- Lower rim of the round cover over a lidar on a robot's mast. Cover and window must come off together, so that the scanner can be reached.
- Datum: underside of the housing's floor on the mast's axis, z up.
- Floor: disc Ø75, 2.4 thick. Three M3 countersunk screws come up through it at radius 32.5, at 30°, 150° and 270°.
- Window: acrylic tube, 87 outside and 2 thick, standing at z 9.
- Scanner: body 38 square, with three Ø8 ears at (±22.5, -8) and (0, 22.5). Its beam leaves at z 27.8 all round, so stay below z 15.
- Load: the weight of window and cap, and hands that take hold of it.
- For indoor use; one a year.

The rim has to join a floor and a tube of different diameters. It is a ring, 89 mm across, that stands 1 mm proud of the window. Its lower edge is rounded to 5 mm for the hands that hold it.

A spigot rises 2 mm inside the tube with 0.25 mm of play. It centres the window and gives the glue a second face. It ends at z 11, well below the beam.

At the bottom, the floor enters a 75.5 mm mouth, so the cover finds its place before the screws go in. Three 11 mm bosses hold brass inserts that open downward. With the screws out, tray, window and cap lift off as one. The bosses lie between the scanner's ears.

It carries little, so PETG printed upright is enough. The bosses start 2.4 mm above the bed and the rounded edge leaves it almost flat, so both are printed on support.

The model, in CadQuery:

```python
"""Lidar tray."""

import cadquery as cq

FIT = 0.25
LEAD_IN = 0.4
BOSS_D = 9
INSERT_DEPTH = 7
INSERT_HOLE_D = 3 + 1
TRAY_D = 89
TRAY_H = 9
TRAY_R = 5
PUCK_D = 87
TRAY_FLOOR, PUCK_WINDOW_T, PUCK_SPIGOT, PUCK_FLOOR_R, TRAY_SCREW_R = 2.4, 2, 2, 37.5, 32.5

PUCK_SPIGOT_R = PUCK_D / 2 - PUCK_WINDOW_T - FIT

inner, mouth = PUCK_SPIGOT_R - 1.4, PUCK_FLOOR_R + FIT

# with window and cap it lifts off the floor as one cover
tray = (
    cq.Workplane("XZ")
    .polyline([
        (mouth, 0),
        (TRAY_D / 2, 0),
        (TRAY_D / 2, TRAY_H),
        (PUCK_SPIGOT_R, TRAY_H),
        (PUCK_SPIGOT_R, TRAY_H + PUCK_SPIGOT - LEAD_IN),
        (PUCK_SPIGOT_R - LEAD_IN, TRAY_H + PUCK_SPIGOT),
        (inner, TRAY_H + PUCK_SPIGOT),
        (inner, TRAY_H),
        (mouth - 1.5, TRAY_H - 3),
        (mouth - 1.5, TRAY_FLOOR + 2),
        (mouth, TRAY_FLOOR),
    ])
    .close()
    .revolve(360, (0, 0, 0), (0, 1, 0))
    .faces("<Z")
    .edges(cq.selectors.RadiusNthSelector(-1))
    .fillet(TRAY_R)
)

# screw bosses, each with an insert hole from below and a chamfered mouth
insert_holes = (
    cq.Workplane("XY", origin=(0, 0, TRAY_FLOOR))
    .polarArray(TRAY_SCREW_R, 30, 360, 3)
    .circle(INSERT_HOLE_D / 2)
    .extrude(INSERT_DEPTH)
)
bosses = (
    cq.Workplane("XY", origin=(0, 0, TRAY_FLOOR))
    .polarArray(TRAY_SCREW_R, 30, 360, 3)
    .circle((BOSS_D + 2) / 2)
    .extrude(INSERT_DEPTH + 1)
    .cut(insert_holes)
    .faces("<Z")
    .edges(cq.selectors.RadiusNthSelector(0))
    .chamfer(LEAD_IN)
)

result = tray.union(bosses)
```
